This is the root of a prosthetic fingertip, where tip, cord and return spring meet at the finger's middle joint. We use 800 a year. Origin at the joint's pivot, X to the tip, Y to the back, in mm.

It turns in a fork 7 wide that clears R7.9. A bronze bush, 4.53 across, goes on the pivot; round it lies a spring 6.4 across and 3.5 long, whose leg needs a face 3.6 from the pivot, square to a line 35° above X. A fixed 2.45 pin, 5.6 behind the pivot, must stop the joint straight and at 85°. The cord's eye hitches round a 2.03 pin at (2.9, −4.0). The plastic tip starts at X 6.2; its socket is 6.7 wide, 4.7 high and 15.3 deep from the pivot, with a mouth that flares from X 7.5 to 7 high at X 6.2, and a 1.5 cross pin at X 11.5. The cord may pull 280 N, and 25 N may strike the tip at X 28. Wet use.

Everything meets in a few millimetres, so I mill it from 303 stainless bar, in two set-ups. It is 6.4 mm wide, with 0.3 mm of play a side in the fork.

A 4 mm slot takes the spring and leaves two 1.2 mm cheeks. The slot's floor is the face for the spring's leg. Bush and cord pin are pressed through both cheeks, so the cord pulls in the middle. A chin of R2.5 surrounds the cord pin.

Behind the pivot, a tail meets the fixed pin when the joint is straight, and a toe meets it at 85°; the hollow between them lets the pin travel. The tang is 4.4 mm high and ends at X 15. The knock bends it at the shoulder with 25 × 21.8 = 545 N mm, which makes 26 MPa. Fillets of 1.6 mm ease that corner and suit the cutter.

The model, in CadQuery:

```python
"""Tongue. The forked steel root of a finger's tip; the spring lies in its slot. With thumb = True it is the thumb's."""

import math
import cadquery as cq

MID_RANGE = (0, 85)
THUMB_END_RANGE = (15, 40)
THUMB_BEND = 15  # the thumb's tip stands so much further in than a finger's
RUN = 0.05  # of a pin in its bore in steel
MID_BORE = 2.5
SMALL_PIN = 1.5
BIG_PIN = 2
MID_DRUM = 4.5
TONGUE_W, TONGUE_SLOT, TONGUE_R = 6.4, 4, 4.4
TAIL_R, TAIL_NOSE, TAIL_ROOT, HUB_R = 6, 1.1, 5, 3.3  # of tail and toe, and of the hollow between them
CHIN_R, CHIN_ANGLE, CHIN_NOSE = 5, -54, 2.5  # carries the cord's pin
SLOT_FLOOR, SLOT_ANGLE, CORNER_R = 3.6, 35, 1.6
TANG_END = 15
TANG_H = 4.4
TANG_CORNER = 1
TANG_PIN_X = 11.5
TIP_FROM = 6.2
MID_PIN = MID_BORE - RUN


def polar(r, angle, about=(0, 0)):
    return about[0] + r * math.cos(math.radians(angle)), about[1] + r * math.sin(math.radians(angle))


def belt(circles):
    """The arcs of a taut outline that runs anticlockwise round circles (x, y, r), hollow where r is negative: centre, r, first point, last point."""
    normals = [math.degrees(math.atan2(v - y, u - x) - math.acos((r - s) / math.dist((x, y), (u, v))))
               for (x, y, r), (u, v, s) in zip(circles, circles[1:] + circles[:1])]
    return [((x, y), r, polar(r, normals[k - 1], (x, y)), polar(r, normals[k], (x, y))) for k, (x, y, r) in enumerate(circles)]


def belt_sketch(circles):
    arcs = belt(circles)
    sketch = cq.Workplane("XY").moveTo(*arcs[-1][3])
    for _, _, first, last in arcs:
        sketch = sketch.lineTo(*first).tangentArcPoint(last, relative=False)
    return sketch.close()


def mid_range(thumb):
    """Angles of the tongue on its first segment: open and closed."""
    return THUMB_END_RANGE if thumb else MID_RANGE


def fork_angle(thumb):
    """The floor of the tongue's fork; the thumb's is turned with its tip, so that one spring serves all digits."""
    return SLOT_ANGLE + THUMB_BEND * thumb


def tongue_outline(thumb):
    """Tang, shoulder, head, tail, the hollow in which the stop pin travels, toe and chin."""
    def flank(angle, side):
        """Nose and root of the face that meets the stop pin when the joint stands at this angle."""
        return [(*polar(MID_PIN / 2 + r, 180 + angle + 90 * side, polar(along, 180 + angle)), r) for along, r in ((TAIL_R, TAIL_NOSE), (TAIL_ROOT, -CORNER_R))]

    opened, closed = mid_range(thumb)
    tang = [(TIP_FROM + CORNER_R, -TANG_H / 2 - CORNER_R, -CORNER_R), (TANG_END - TANG_CORNER, TANG_CORNER - TANG_H / 2, TANG_CORNER)]
    return [*tang, *((x, -y, r) for x, y, r in tang[::-1]), (TIP_FROM - 0.4, TONGUE_R - 0.4, 0.4), (0, 0, TONGUE_R),
            *flank(opened, -1), *[(0, 0, HUB_R)] * (not thumb), *flank(closed, 1)[::-1], (*polar(CHIN_R, CHIN_ANGLE), CHIN_NOSE)]


TONGUE_HOLES = [((0, 0), MID_DRUM), (polar(CHIN_R, CHIN_ANGLE), BIG_PIN), ((TANG_PIN_X, 0), SMALL_PIN + RUN)]
thumb = False

tongue = belt_sketch(tongue_outline(thumb))
for at, d in TONGUE_HOLES:
    tongue = tongue.pushPoints([at]).circle(d / 2)
tongue = tongue.extrude(TONGUE_W / 2, both=True)

slot = (
    cq.Workplane("XY")
    .box(TANG_END, 2 * TANG_END, TONGUE_SLOT)
    .translate((SLOT_FLOOR - TANG_END / 2, 0, 0))
    .rotate((0, 0, 0), (0, 0, 1), fork_angle(thumb))
)

result = tongue.cut(slot)
```
